Each of the four wheels of a pool robot turns on one of these, so 120,000 are needed a year. Measured from the wheel's middle plane, the plastic fork's two cheeks reach from 10.6 to 13.7 mm on either side and have 5.0 mm holes, and the wheel's hub is 20.2 mm long with a 5.1 mm bore. It must stay put in the fork while the wheel runs on it in chlorinated water, and carry 78 N when someone sets the full robot down on one wheel.

At 120,000 a year a headed pin beats a turned one: wire is upset into a head and little is cut away. Stainless 316 is chosen for the chlorine.

The shank is 4.9 mm, which leaves the hub 0.2 mm of play, so over 20.2 mm the wheel can tilt by 0.6° at most. With 78 N taken at the middle of a 24.3 mm span, bending is 78 x 24.3 / 4 = 474 N mm, or 41 MPa in the shank, which is low for this steel.

Under the 10 mm head a 3 mm length is knurled to 5.15 mm. It bites into the 5.0 mm hole of one cheek and keeps the pin from turning or working out, with no clip or nut. The rest slides through the wheel and the far cheek, and ends about 2.4 mm beyond it. A chamfer at the tip finds the holes.

The part in CadQuery (millimetres):

```python
"""Axle, along Z: its head's underside is at z = 0, 13.85 from the wheel's middle plane, and its shank points to -Z."""

import cadquery as cq

AXLE_D = 4.9
AXLE_L = 30
CAP_D = 10
AXLE_KNURL_D = 5.15
AXLE_KNURL_L = 3
AXLE_SHANK = [(0, -AXLE_L), (AXLE_D / 2 - 0.4, -AXLE_L), (AXLE_D / 2, 0.7 - AXLE_L), (AXLE_D / 2, -AXLE_KNURL_L), (AXLE_KNURL_D / 2, 0.3 - AXLE_KNURL_L), (AXLE_KNURL_D / 2, 0)]
AXLE_HEAD = [(CAP_D / 2 - 0.2, 0), (CAP_D / 2, 0.3), (CAP_D / 2, 1.3), (CAP_D / 2 - 0.7, 2), (0, 2.2)]

axle = (
    cq.Workplane("XZ")
    .polyline(AXLE_SHANK + AXLE_HEAD)
    .close()
    .revolve(360, (0, 0, 0), (0, 1, 0))
)

result = axle
```
